- Holds one soft finger under a gripper's slotted plate and can be slid along it and clamped. Datum: centre of the face against the plate, x outward.
- Plate: 3.42 mm thick, 40 mm wide, with a 10.4 mm slot along x. The finger must stay square within 2°.
- Clamping: an M6 screw at x = -8.5 mm reaches 5.6 mm below the datum.
- Finger plug, pushed in from below: flange 27 × 35 mm, corner radius 6, 3.5 mm thick. On top is a boss 9.6 mm across and 7.4 mm high at x = 8.5 mm.
- The finger's root, 27.6 × 35.6 mm with a 2.8 mm wall, covers the next 5.5 mm. The plug's barb inside it is 22.6 × 30.6 mm. The root must seal at 1 bar.
- An air stud at x = 8.5 mm seats on the datum face with a 10 mm shoulder and pulls the plug up with 1.7 kN. Its O-ring, 1.5 mm thick, sits on a 4.7 mm neck.
- Washed daily; 1,600 a year.

A pocket, a tongue and two holes, all reached from two opposite sides, suit milling from 6061-T6 flat bar.

The pocket is 27.2 × 35.2 mm and 9 mm deep, for the 3.5 mm flange and 5.5 mm of root. It leaves 2.3 mm round the barb, which squeezes the 2.8 mm rubber wall by 18%. Outside, 32 × 40 mm leaves walls of 2.4 mm.

The roof is 10 mm thick: a 7.6 mm recess for the boss and a 2.4 mm port above it. The port's 7 mm bore squeezes the O-ring by 23%.

The tongue is 10 mm wide and 18 mm long. Its 12 mm of straight flank hold the finger within 1.9° in the slot. At 2.5 mm high it stays below the plate's top, so the clamp screw grips the plate and not the tongue. That screw's hole is drilled flat and stops 1.2 mm short of the pocket, so no air escapes there.

The model, in CadQuery:

```python
"""Socket. Origin: the middle of the face that lies on the plate."""

import cadquery as cq

EDGE = 0.4  # broken edges and lead-ins
PITCH = {4: 0.7, 5: 0.8, 6: 1}
SOCKET_X, SOCKET_Y, SOCKET_H, SOCKET_R = 32, 40, 19, 8.5
SOCKET_RIM_R = 1
ROOF = 10
ROOT_PLAY = 0.1  # round the insert's flange
CLAMP_X, STUD_X = -8.5, 8.5
TONGUE_FROM, TONGUE_TO = -15, 3  # runs in the slot; 12 mm of flank keep the finger square within 2 degrees
TONGUE_W, TONGUE_H, TONGUE_R = 10, 2.5, 1
CLAMP_THREAD = 7.2  # tapped depth below the top face
CLAMP_D = 6
PORT_D, PORT_L = 7, 2.4  # reamed; squeezes the stud seal 23%
BOSS_PLAY = 0.2  # round and over the insert's boss, so that the flange seats
ROOT_X, ROOT_Y, ROOT_R = 27, 35, 6
BOSS_D = 9.6


def tap_drill(d):
    return round(d - PITCH[d], 1)


def drill_depth(d, thread):
    """Full-diameter depth of the hole under a thread of that depth."""
    return thread + 1.6 * PITCH[d]


body = (
    cq.Workplane("XY")
    .rect(SOCKET_X, SOCKET_Y)
    .extrude(-SOCKET_H)
    .edges("|Z")
    .fillet(SOCKET_R)
    .faces("<Z")
    .edges()
    .fillet(SOCKET_RIM_R)
    .faces(">Z")
    .edges()
    .chamfer(EDGE)
)

root = (
    cq.Workplane("XY", origin=(0, 0, -SOCKET_H))
    .rect(ROOT_X + 2 * ROOT_PLAY, ROOT_Y + 2 * ROOT_PLAY)
    .extrude(SOCKET_H - ROOF)
    .edges("|Z")
    .fillet(ROOT_R + ROOT_PLAY)
)
body = (
    body.cut(root)
    .faces("<Z")
    .wires(cq.selectors.LengthNthSelector(0))
    .edges()
    .chamfer(EDGE)
)

tongue = (
    cq.Workplane("XY")
    .moveTo(TONGUE_FROM + TONGUE_W / 2, TONGUE_W / 2)
    .threePointArc((TONGUE_FROM, 0), (TONGUE_FROM + TONGUE_W / 2, -TONGUE_W / 2))
    .lineTo(TONGUE_TO - TONGUE_R, -TONGUE_W / 2)
    .tangentArcPoint((TONGUE_TO, -TONGUE_W / 2 + TONGUE_R), relative=False)
    .lineTo(TONGUE_TO, TONGUE_W / 2 - TONGUE_R)
    .tangentArcPoint((TONGUE_TO - TONGUE_R, TONGUE_W / 2), relative=False)
    .close()
    .extrude(TONGUE_H)
    .faces(">Z")
    .edges()
    .chamfer(EDGE)
)

boss = (
    cq.Workplane("XY", origin=(STUD_X, 0, -ROOF))
    .circle(BOSS_D / 2 + BOSS_PLAY)
    .extrude(ROOF - PORT_L)
)

thread = TONGUE_H + CLAMP_THREAD
result = (
    body.union(tongue)
    .cut(boss)
    # clamp screw: blind and tapped, with a flat bottom
    .copyWorkplane(cq.Workplane("XY", origin=(0, 0, TONGUE_H)))
    .pushPoints([(CLAMP_X, 0)])
    .cskHole(CLAMP_D, CLAMP_D + EDGE, 90, depth=thread)
    .pushPoints([(CLAMP_X, 0)])
    .hole(tap_drill(CLAMP_D), depth=drill_depth(CLAMP_D, thread))
    # stud port
    .copyWorkplane(cq.Workplane("XY"))
    .pushPoints([(STUD_X, 0)])
    .cskHole(PORT_D, PORT_D + 2 * EDGE, 90, depth=PORT_L)
)
```
